- Closes the front of a small camera's case around its lens.
- The case is a square tube, 41 mm inside, with sharp inner corners. Its front edge is the datum.
- The lens barrel is 23 mm across, central, and ends level with that edge. The camera's body begins 14 mm behind it.
- Nothing may stand in front of the lens.
- The camera slides in from the rear after this part is in place, so the barrel must pass without scraping.
- Loads: knocks from twigs and baggage only. Rain and dust.
- A robot has three such cameras, which makes 120 a year.

This is a flat plate with one hole, so it is laser-cut from 4 mm 6061 and needs no machining. At 40.7 mm square it has 0.15 mm to each wall of the case. The corners have a 1 mm radius.

The hole is 23.5 mm. That leaves 0.25 mm round the lens barrel, enough to let it enter from behind. The plate is bonded into the tube with its front level with the edge, so nothing covers the lens. Its 4 mm thickness gives the adhesive a land on all four sides, and stops 10 mm short of the camera's body.

The plate alone would not keep out rain and dust: the 0.25 mm ring round the barrel opens into the case. So once the camera is screwed down, the ring is filled all round from the front with a flowable neutral-cure silicone, wiped off level with the edge and kept off the lens. To change a camera, the silicone has to be cut first, and the ring filled anew.

The model, in build123d:

```python
"""Camera bezel. y points forward from its rear face; the front face, at y = 4, lies level with the case's front edge."""

from build123d import *

STOCK_PLAY = 0.3  # off a plug in the bore of a drawn tube
CASE_WALL = 2
CAMERA = 45
CUT = Mode.SUBTRACT
SKETCH_PLANE = {"X": Plane.YZ, "Y": Plane.XZ, "Z": Plane.XY}


def spot(axis, at, level):
    """The point at that level along an axis; at gives the two other coordinates."""
    a, b = at
    return Vector({"X": (level, a, b), "Y": (a, level, b), "Z": (a, b, level)}[axis])


def way(name):
    return spot(name[1], (0, 0), 1 if name[0] == "+" else -1)


def both(half, middle=0):
    return middle - half, middle + half


def outline(*corners):
    """A sketch through (a, b) corners; a third number rounds that corner."""
    face = Face(Wire.make_polygon([c[:2] for c in corners]))
    for a, b, *radius in corners:
        if radius and radius[0]:
            face = face.fillet_2d(radius[0], [face.vertices().sort_by_distance((a, b, 0))[0]])
    return face


def slab(sketch, axis, span, mode=Mode.ADD):
    """Extrudes a sketch along an axis, between two levels."""
    start = Pos(spot(axis, (0, 0), min(span))) * (SKETCH_PLANE[axis].location * sketch)
    extrude(start, amount=abs(span[1] - span[0]), dir=way("+" + axis), mode=mode)


def block(x, y, z, r=0, about="Z", mode=Mode.ADD):
    """A block between pairs of levels; r rounds its edges along one axis."""
    (a, b), span = {"X": ((y, z), x), "Y": ((x, z), y), "Z": ((x, y), z)}[about]
    slab(outline((a[0], b[0], r), (a[1], b[0], r), (a[1], b[1], r), (a[0], b[1], r)), about, span, mode)


def boss(d, axis, span, *places, mode=Mode.ADD):
    slab(Sketch([Pos(*at) * Face(Wire.make_circle(d / 2)) for at in places or [(0, 0)]]), axis, span, mode)


def bore(d, axis, span, *places):
    boss(d, axis, span, *places, mode=CUT)


side = CAMERA

with BuildPart() as bezel:
    block(both(side / 2 - CASE_WALL - STOCK_PLAY / 2), (0, 4), both(side / 2 - CASE_WALL - STOCK_PLAY / 2), 1, "Y")
    bore(side - 21.5, "Y", (0, 4))  # silicone fills the ring round the lens barrel once the camera is in

result = bezel.part
```
